A wheelchair's lap belt crosses from the left armrest to a buckle at the right one. The buckle needs a holder under the right armrest's bar, where the user's hand finds it.

Datum: the rear of two vertical M5 bolts through the bar; x forward, y towards the user, in mm. The second bolt is at x 54. The bar is 20 wide, centred on the bolts, and its underside is flat.

The buckle's base, 70 × 34, sits level with that underside. Its centre is at x 32, y 48, and its mouth is turned 40 degrees from straight ahead towards the user. It has two M5 threads on its long axis, 13 either side of its centre.

The belt may pull with 500 N in any direction. Clothing and hands brush past. Ten a year.

Bar and buckle both offer a flat face at one level, so the holder can be a flat plate under both, without a bend.

The hardest pull is straight down at the buckle's mouth, when the plate hangs from its bolts. The mouth is 35 mm from the buckle's centre, so from the bolts' line the lever is 48 + 35 × sin 40° = 70.5 mm, and the plate bends with 500 N × 70.5 mm = 35 N m. Less the two holes it is 63 mm wide there; at 4 mm thickness the stress is 210 MPa, seven eighths of the 240 MPa that 6061-T6 surely bears before it yields. The mouth also lies 5 mm ahead of the front bolt, which twists the plate, so too little is left in hand for a belt. The plate is therefore cut from 5 mm, where the stress is 134 MPa and 106 MPa is left for the twist.

The outline is as wide as the two bolts need at the bar, and its inner edge slants roughly along the turned buckle, so that little plate shows beyond it. All corners have an 8 mm radius, because hands and clothes pass close by. Four 5.5 mm holes are cut in the same run. Laser cutting needs no tool for ten pieces, and black powder coating covers the cut edges.

The model, in CadQuery:

```python
"""Buckle stalk. The rear bolt is at x 200, y -298, and the plate's middle at z 0."""

import math
import cadquery as cq

CLEAR = {3: 3.4, 4: 4.5, 5: 5.5, 6: 6.6, 8: 9}


def sin(degrees):
    return math.sin(math.radians(degrees))


def cos(degrees):
    return math.cos(math.radians(degrees))


STALK_T = 5  # at 4 the belt's pull would bring it close to yielding
BAR = 20
ARM_Y = 298
BELT_U = (254, 280)
STALK_U, BUCKLE_AT, BUCKLE_TURN, BUCKLE_SCREW_X = (200, BELT_U[0]), (232, -250), 40, (-13, 13)  # the buckle points across the lap
STALK = [(190, -ARM_Y - BAR / 2), (264, -ARM_Y - BAR / 2), (264, -236), (246, -220), (190, -268)]


def rounded(points, radius):
    """A polygon with round corners."""
    return cq.Sketch().polygon([*points, points[0]]).vertices().fillet(radius).reset()


stalk = (
    rounded(STALK, 8)
    .push([(u, -ARM_Y) for u in STALK_U])
    .circle(CLEAR[5] / 2, mode="s")
    .reset()
    .push([(BUCKLE_AT[0] + x * cos(BUCKLE_TURN), BUCKLE_AT[1] + x * sin(BUCKLE_TURN)) for x in BUCKLE_SCREW_X])
    .circle(CLEAR[5] / 2, mode="s")
    .reset()
)

result = cq.Workplane("XY").placeSketch(stalk).extrude(STALK_T / 2, both=True)
```
